Radios and computers on a balloon gondola hang on an open-topped rack. Low sun and drips must be kept off its top while warm air still gets out. Heights are measured down from the top of the rack's ends.

- The two rack ends stand 1,250 mm apart over their outer faces and are 514 mm deep.
- Each end has an M5 nut in its front and rear flange, 605 mm from the rack's middle and 34 mm down.
- The front and rear walls between them stop 95 mm down. Air must be able to leave above these walls.
- A roof beam runs along the rack over the rear 102 mm of the ends, with its underside 61 mm above them. The next beam is 158 mm in front of the ends, and the roof between the two is 142 mm above them. Leads run from the roof's front edge to the rack's front.
- Four a year; it is taken off by hand to reach the cables.
- The shock is 10 g, and it should add as little mass as possible.

A flat sheet would keep off drips but not low sun, so all four edges are folded down, the front one by 50 mm and the others by 80 mm. They also stiffen the sheet, which lets it be 1 mm thick; it then weighs about 2.4 kg. At 10 g that is some 235 N, or about 60 N on each of four M5 screws.

The top lies 6 mm over the rack's ends, so the front skirt stops 44 mm down and the others 74 mm. That leaves a slot of 51 mm over the front wall and one of 21 mm over the rear wall, where the warm air goes out.

The shade is 1,254 x 516 mm outside. It fits over the ends with 1 mm to spare on each side along the rack, and its front and rear skirts lie against the flanges that hold the nuts. The 5.5 mm screw holes are 40 mm below its top. It is laser-cut from 5052, folded and painted.

The shade can't be lifted straight off: a skirt of 80 mm must rise 74 mm to clear the ends, and the roof beam stops it after 55 mm. So it slides off to the rear, under the beam, and only its front skirt has to pass over the ends. At 50 mm that skirt clears them after 44 mm, with 11 mm left under the beam. The left and right skirts still reach down outside the ends, and guide the shade until it has come 515 mm back and is free of the rack. There it is lowered, and taken out to the left under the roof's side rail. It can't come out to the front, where the leads are in the way. The higher slot over the front wall lets in more low sun from the front.

The part in build123d (millimetres):

```python
"""Sun shade."""

from functools import cache
from build123d import *

CLEAR = {2.5: 2.9, 3: 3.4, 4: 4.5, 5: 5.5, 6: 6.6, 8: 9, 10: 11}
RACK_X, RACK_Y, RACK_T = (-660, 590), (-480, 40), 3
RACK_W, RACK_D = RACK_X[1] - RACK_X[0], RACK_Y[1] - RACK_Y[0] - 2 * RACK_T
WALL_SCREW_IN = 20
SHADE, SHADE_T, SHADE_SCREW = 80, 1, 40
SHADE_FRONT = 50  # the front skirt passes between the rack's ends and the roof beam
LOW = (Align.CENTER, Align.CENTER, Align.MIN)
Y = Vector(0, 1, 0)
Z = Vector(0, 0, 1)


def aim(origin, z_dir=Z, x_dir=None):
    return Plane(origin=Vector(origin), x_dir=x_dir, z_dir=z_dir).location


def holes(d, spots, deep, way=Z):
    """Holes that enter at spots and run along way."""
    with Locations(*[aim(spot, way) for spot in spots]):
        Cylinder(d / 2, deep, align=LOW, mode=Mode.SUBTRACT)


def slab(w, h, t, r=0, z=0):
    with BuildSketch(Plane.XY.offset(z)) as outline:
        RectangleRounded(w, h, r) if r else Rectangle(w, h)
    extrude(outline.sketch, t)


def folded(plane, path, t, r):
    """The section of a sheet that lies left of path, with an inside radius r at each corner."""
    path = [Vector(p) for p in path]
    left = [Z.cross(b - a).normalized() for a, b in zip(path, path[1:])]
    back = [p + (a + b) * (t / (1 + a.dot(b))) for p, a, b in zip(path, [left[0], *left], [*left, left[-1]])]
    with BuildSketch(plane) as section:
        with BuildLine():
            Polyline(*path, *back[::-1], close=True)
        make_face()
        for outer, inner, a, b in zip(path[1:], back[1:], left, left[1:]):
            if a.cross(b).Z < 0:
                outer, inner = inner, outer
            fillet(section.vertices().sort_by_distance(inner)[0], r)
            fillet(section.vertices().sort_by_distance(outer)[0], r + t)
    return section.sketch


def bend_r(t):
    """The inside radius that 5052-H32 takes."""
    return t if t < 3 else 1.5 * t


def tray(w, h, t, x_high, y_high, front_high=None):
    """A sheet on z = 0, w by h outside, with its edges at +-x and +-y folded up; the one at -y may have a height of its own."""
    corner = t + bend_r(t)
    x_flat, y_flat = w / 2 - corner * bool(x_high), h / 2 - corner * bool(y_high)
    slab(2 * x_flat, 2 * y_flat, t)
    for plane, half, near, high, run in ((Plane.XZ, w / 2, x_high, x_high, y_flat), (Plane.YZ, h / 2, front_high or y_high, y_high, x_flat)):
        if high:
            extrude(folded(plane, [(-half, near), (-half, 0), (half, 0), (half, high)], t, bend_r(t)), run, both=True)


@cache
def make_sun_shade():
    """Drawn as folded, upside down: its top is z = 0, 6 mm over the rack's ends; z runs down, and y to the rear."""
    deep = RACK_D + 2 * SHADE_T
    with BuildPart() as part:
        tray(RACK_W + 4 * SHADE_T, deep, SHADE_T, SHADE, SHADE, SHADE_FRONT)
        holes(CLEAR[5], [(way * (RACK_W / 2 - WALL_SCREW_IN), -deep / 2, SHADE_SCREW) for way in (-1, 1)], deep, Y)
    return part.part


result = make_sun_shade()
```
